A stepper's moulded pedals need a surface that shoes and bare feet don't slip on.

- Seat: a recess in the pedal, 86 × 266 mm and 1.8 mm deep, with ends rounded over the last 35 mm. It follows the pedal's deck, which rises and falls by about 7.5 mm along its length.
- The recess has a floor 2.6 mm thick with eight 5.1 mm holes: 28 mm either side of the middle, in four rows 66 mm apart, whose middle lies 3 mm in front of the recess's centre. At the front row a steel plate lies 8.5 mm below the deck's surface.
- It is pushed in by hand, without glue, and must stay put under a twisting foot with 981 N on it.
- The left and right pedals are mirror images, but their recesses and holes are alike.
- It covers two bolt heads, and should come out again to reach them.
- 100,000 pieces a year.

Grip and a push-in fit both ask for something soft, so the mat and its pegs are one injection moulding in TPE. The recess and holes are alike on both pedals, so one mould serves both.

The mat is 2.1 mm thick and stands 0.3 mm above the deck, so the sole meets it before the hard pedal. It is 0.3 mm smaller than the recess all round. It is moulded to the deck's curve and needn't be bent into place.

Eight 5 mm pegs go through the floor. Each has a barb 6.2 mm across, which squeezes through the 5.1 mm hole and opens below, with 0.4 mm to spare under the floor. The pegs end 7.3 mm below the deck, clear of the plate. The barbs are soft enough to strip out of the mould, and to pull out for service.

Grooves 1.6 mm wide and 0.7 mm deep cross in a plaid, so some edges lie across any direction of slip; 1.4 mm of material stays beneath them.

The model, in CadQuery:

```python
"""Tread. The recess's centre is at x = 0, y = 179; y runs from front to back, and DECK gives the deck's heights above z = 0."""

from math import copysign, cos, dist, radians, sin
import cadquery as cq

PEDAL_W = 126
TOE = 26
HEEL = 332
END_DEPTH = 55
END_FULLNESS = 2.35
STATIONS = (TOE, 50, 80, 120, 180, 240, 290, HEEL)
DECK = (25, 24.5, 24, 24.5, 27.5, 31.5, 30, 23.5)
TREAD_INSET, RECESS, FLOOR, PROUD, GROOVE_W, GROOVE_H = 20, 1.8, 2.6, 0.3, 1.6, 0.7
PLAID = ((48, 43, 51, (0, 13)), (-61, 4, 67, (0, 11, 23, 35)))  # angle, first line, period, lines
PEG_D, PEG_X, PEG_ROWS = 5, 28, (77, 143, 209, 275)


def level(row, y):
    """The height of one of the pedal's lines at y, on a smooth curve through its stations."""
    y = min(max(y, TOE), HEEL)
    k = min(sum(station <= y for station in STATIONS), len(row) - 1) - 1
    step = STATIONS[k + 1] - STATIONS[k]
    t = (y - STATIONS[k]) / step
    p, q = (
        (row[b] - row[a]) / (STATIONS[b] - STATIONS[a]) * step
        for a, b in ((max(k - 1, 0), k + 1), (k, min(k + 2, len(row) - 1)))
    )
    return (1 - t) ** 2 * ((1 + 2 * t) * row[k] + t * p) + t * t * ((3 - 2 * t) * row[k + 1] + (t - 1) * q)


def outline(inset, height):
    """The pedal's outline, drawn in by inset, at one height."""
    half, depth, front, back = PEDAL_W / 2 - inset, END_DEPTH - inset, TOE + END_DEPTH, HEEL - END_DEPTH
    full = lambda v: copysign(abs(v) ** (2 / END_FULLNESS), v)
    end = [
        (half * full(round(cos(radians(a)), 9)), back + depth * full(round(sin(radians(a)), 9)))
        for a in (0, 16, 42, 69, 90, 111, 138, 164, 180)
    ]
    side = [(-half, back + (front - back) * k / 8) for k in range(9)]
    edges = []
    for turn in (1, -1):
        for points, ways in ((end, (1, -1)), (side, (-1, -1))):
            path = [(x, y) if turn > 0 else (-x, TOE + HEEL - y) for x, y in points]
            tangents = [cq.Vector(0, w * turn * dist(*path[:2]), 0) for w in ways]
            edges.append(
                cq.Edge.makeSpline(
                    [cq.Vector(x, y, height) for x, y in path],
                    tangents=tangents,
                    parameters=list(range(9)),
                    scale=False,
                )
            )
    return cq.Wire.assembleEdges(edges)


def shell(*rings):
    """A ruled body through outlines, each (inset, height)."""
    return cq.Workplane(obj=cq.Solid.makeLoft([outline(*ring) for ring in rings], True))


def under(row, lift=0, margin=5):
    """All that lies below one of the pedal's lines."""
    line = [(y, level(row, y) + lift) for y in (TOE + (HEEL - TOE) * k / 20 for k in range(21))]
    return (
        cq.Workplane("YZ")
        .spline(line)
        .lineTo(HEEL + margin, line[-1][1])
        .lineTo(HEEL + margin, -60)
        .lineTo(TOE - margin, -60)
        .lineTo(TOE - margin, line[0][1])
        .close()
        .extrude(PEDAL_W / 2 + margin, both=True)
    )


plaid = cq.Sketch()
for angle, first, period, lines in PLAID:
    plaid.push([(0, first + k * period + line) for k in range(-1, 6) for line in lines])
    plaid.rect(GROOVE_W, 2 * PEDAL_W, angle=angle)
    if angle > 0:  # one field stays plain
        plaid.push([(0, 257)]).rect(28, 56, angle=PLAID[1][0], mode="s")
plaid.push([(0, (TOE + HEEL) / 2)]).rect(PEDAL_W - TREAD_INSET, HEEL - TOE - TREAD_INSET, mode="i")
plaid.reset().clean()
grooves = cq.Workplane("XY").placeSketch(plaid).extrude(45).cut(under(DECK, PROUD - GROOVE_H))

r, neck = PEG_D / 2, RECESS + FLOOR + 0.4
peg = (
    cq.Workplane("XZ")
    .polyline([(0, -1), (r, -1), (r, -neck), (r + 0.6, -neck - 0.2), (r - 0.6, -neck - 2.5), (0, -neck - 2.5)])
    .close()
    .revolve(360, (0, 0, 0), (0, 1, 0))
)

tread = (
    shell((TREAD_INSET + 0.3, 18), (TREAD_INSET + 0.3, 40))
    .intersect(under(DECK, PROUD))
    .cut(under(DECK, -RECESS))
    .cut(grooves)
)
for x in (-PEG_X, PEG_X):
    for y in PEG_ROWS:
        tread = tread.union(peg.translate((x, y, level(DECK, y))))

result = tread
```
